- Joins a lift motor to the end of a drone's arm and houses the motor's speed controller.
- Datum: arm axis, directly below the motor axis; x runs along the arm.
- Arm: 20 mm round carbon tube that ends at x 32, with a slot 3.1 mm wide and 11 mm long in its top. The slot sets the motor's angle.
- Motor: foot 38 mm across at z 7, four M3 on a 25 mm circle, shaft clip in the middle. Its 56 mm bell turns from z 11.2 upward.
- Controller: 40 x 24 x 8 mm, bonded to a cooling plate that closes the housing at z -12. Four 2.9 mm tapping screws at ±24.7, ±16.7.
- Wires: three of 3 mm up to the motor, three in from the arm.
- Load: 34 N thrust, 0.7 N m torque.
- The arm must be removable. Rain and sun.
- Four per aircraft, 4,000 a year.

One moulding does three jobs: motor deck, controller box and arm clamp. Glass-filled nylon is stiff enough for 34 N and light at the end of an arm.

The box is 60 x 44 mm with 2 mm walls and a 2.5 mm deck. It opens downward for the controller and its cooling plate, and four posts inside take the plate's screws. The deck has the motor's four holes, an 8 mm hole for the shaft clip and a slot for the leads.

Rain can enter by the lead slot, and with no drain it would stand round the controller. So each long wall has a notch 4 mm wide and 2 mm high at the plate, midway between the posts, to let it out. A film of water can still stay on the plate, so the controller's designer is asked for a waterproof coating: 0.1 mm of silicone over the board and its joints, put on after the wires are soldered. The face that is bonded to the plate stays bare, to pass its heat.

The collar has a 20.15 mm bore from x 32 to 58. It is slit below, and two M3 screws close it on the tube, so the arm comes out again. A 3 mm wide key enters the arm's slot and fixes the angle.

The collar's top stands 5 mm above the deck, higher than the bell's lower edge, so it is cut back to leave 2 mm round the bell. The mould parts on the arm's axis; slides core the collar and screw holes.

The model, in build123d:

```python
"""Motor mount. A box for the controller, with the motor on its deck and a slit collar round the arm. The origin is on the arm's axis, under the motor."""

import math
from build123d import *

BOOM = 20
MOUNT_HALF, MOUNT_Z, MOUNT_WALL, MOUNT_DECK, MOUNT_SEAT, MOUNT_END = (30, 22), (-12, 7), 2, 2.5, 32, 58
BELL_GAP = 2
CLAMP_X, CLAMP_Z, CLAMP_HALF, SLIT = (42, 53), -14.8, 4.6, 1.4
KEY = (10, 3)  # length and width of the key that sets the mount on its arm
LID_SCREWS = [(x, y) for x in (-24.7, 24.7) for y in (-16.7, 16.7)]
M3_CLEAR, LEAD_IN = 3.2, 0.5
LIFT_MOTOR = (56, 50, 7, 8, 24, 23, (4, 9, 4))
LIFT_HOLES = (12.5, 4, 45)
LEAD_HOLE_X = -22
DRAIN = (4, 2)  # width and height of the notches that let rain out over the plate


def block(x0, x1, y0, y1, z0, z1):
    return Solid.make_box(abs(x1 - x0), abs(y1 - y0), abs(z1 - z0), Plane((min(x0, x1), min(y0, y1), min(z0, z1))))


def rod(a, b, d, end_d=None):
    """A cylinder or a cone from a to b."""
    run = Vector(b) - Vector(a)
    on = Plane(a, z_dir=run)
    return Solid.make_cone(d / 2, end_d / 2, run.length, on) if end_d else Solid.make_cylinder(d / 2, run.length, on)


def lead_in(mouth, inward, d):
    """The chamfer at the mouth of a bore."""
    return rod(Vector(mouth) - Vector(inward) * 0.1, Vector(mouth) + Vector(inward) * (LEAD_IN + 0.1), d + 2 * LEAD_IN + 0.2, d - 0.2)


def outline(corners, radius=0):
    """A flat face through corners (u, v), or (u, v, a radius of its own)."""
    edges, ends = [], []
    for before, here, after in zip([corners[-1], *corners], corners, [*corners[1:], corners[0]]):
        r, p = here[2] if len(here) > 2 else radius, Vector(*here[:2])
        a, b = (Vector(*before[:2]) - p).normalized(), (Vector(*after[:2]) - p).normalized()
        half = math.radians(a.get_angle(b)) / 2
        ends.append((p + a * (r / math.tan(half)), p + b * (r / math.tan(half))))
        edges.append(Edge.make_three_point_arc(ends[-1][0], p + (a + b).normalized() * (r / math.sin(half) - r), ends[-1][1]) if r else None)
    lines = [Edge.make_line(p[1], q[0]) if (p[1] - q[0]).length > 1e-4 else None for p, q in zip(ends, [*ends[1:], ends[0]])]
    face = Face(Wire([e for pair in zip(edges, lines) for e in pair if e]))
    return face if face.normal_at().Z > 0 else -face


def oblong(u0, u1, v0, v1, radius=0):
    return outline([(u0, v0), (u1, v0), (u1, v1), (u0, v1)], radius)


def prism(face, axis, a, b, draft=0):
    """A face of (x, y), (x, z) or (y, z) drawn along "z", "y" or "x" from a to b. It narrows toward b by the draft."""
    on, way = {"z": (Plane.XY.offset(a), (0, 0, 1)), "y": (Plane.XZ.offset(-a), (0, 1, 0)), "x": (Plane.YZ.offset(a), (1, 0, 0))}[axis]
    face, run = on * face, Vector(way) * (b - a)
    if not draft:
        return Solid.extrude(face, run)
    face = face if face.normal_at().dot(run) > 0 else -face
    if draft > 0:
        return Solid.extrude_taper(face, run, draft)
    wide = Face(face.outer_wire().offset_2d(run.length * math.tan(math.radians(-draft)), kind=Kind.INTERSECTION)).translate(run)
    return Solid.extrude_taper(wide if wide.normal_at().dot(run) < 0 else -wide, -run, -draft)


def round_about(radius, count, first=0):
    return [(radius * math.cos(a := math.radians(first + k * 360 / count)), radius * math.sin(a)) for k in range(count)]


def mount_hollow(wall=MOUNT_WALL):
    (x, y), (bottom, top) = MOUNT_HALF, MOUNT_Z
    return prism(oblong(wall - x, x - wall, wall - y, y - wall, 9 - wall), "z", bottom, top - MOUNT_DECK * wall / MOUNT_WALL, 0.6)


def mount_bore():
    start, d, (length, width) = MOUNT_SEAT, BOOM + 0.15, KEY
    key = block(start - 1, start + length, -width / 2, width / 2, BOOM / 2 - 1.2, BOOM)
    return [rod((start, 0, 0), (MOUNT_END + 1, 0, 0), d) - key, lead_in((MOUNT_END, 0, 0), (-1, 0, 0), d), rod((MOUNT_HALF[0] - 4, 0, -3), (start + 1, 0, -3), 12)]


def clamp_holes():
    return [rod((x, -CLAMP_HALF - 1, CLAMP_Z), (x, CLAMP_HALF + 1, CLAMP_Z), M3_CLEAR) for x in CLAMP_X]


(x, y), (bottom, top), bell = MOUNT_HALF, MOUNT_Z, LIFT_MOTOR[0] + 2 * BELL_GAP + 0.1
with BuildPart() as part:
    add([prism(oblong(-x, x, -y, y, 9), "z", 0, z, 0.6) for z in MOUNT_Z])
    add(rod((x - 1.8, 0, 0), (MOUNT_END, 0, 0), BOOM + 4))
    add(rod((0, 0, top), (0, 0, top + 6), bell, bell + 0.3), mode=Mode.SUBTRACT)  # room round the motor's bell
    add([prism(outline([(u - 3.6, -9), (u + 3.6, -9), (u + 3.4, CLAMP_Z - 3.4, 3.3), (u - 3.4, CLAMP_Z - 3.4, 3.3)]), "y", -CLAMP_HALF, CLAMP_HALF) for u in CLAMP_X])
    add(mount_hollow(), mode=Mode.SUBTRACT)
    add([rod((u, v, top - 1), (u, v, bottom), 5.8, 5.4) for u, v in LID_SCREWS])
    add([rod((u, v, bottom - 1), (u, v, top - MOUNT_DECK), 2.35, 2) for u, v in LID_SCREWS], mode=Mode.SUBTRACT)
    add([*mount_bore(), *clamp_holes(), block(MOUNT_SEAT + 4, MOUNT_END + 1, -SLIT / 2, SLIT / 2, -25, -5)], mode=Mode.SUBTRACT)
    add(block(-DRAIN[0] / 2, DRAIN[0] / 2, -y - 1, y + 1, bottom - 1, bottom + DRAIN[1]), mode=Mode.SUBTRACT)  # a drain in each long wall
    with Locations(Pos(0, 0, top)):
        with Locations(*round_about(*LIFT_HOLES)):  # four M3 on a circle of 25
            Hole(M3_CLEAR / 2, MOUNT_DECK + 1)
        Hole(4, MOUNT_DECK + 1)  # clears the shaft's clip
    with BuildSketch(Plane.XY.offset(top)), Locations((LEAD_HOLE_X, 0)):  # the motor's leads
        SlotOverall(11, 6, rotation=90)
    extrude(amount=-MOUNT_DECK - 1, mode=Mode.SUBTRACT)

result = part.part
```
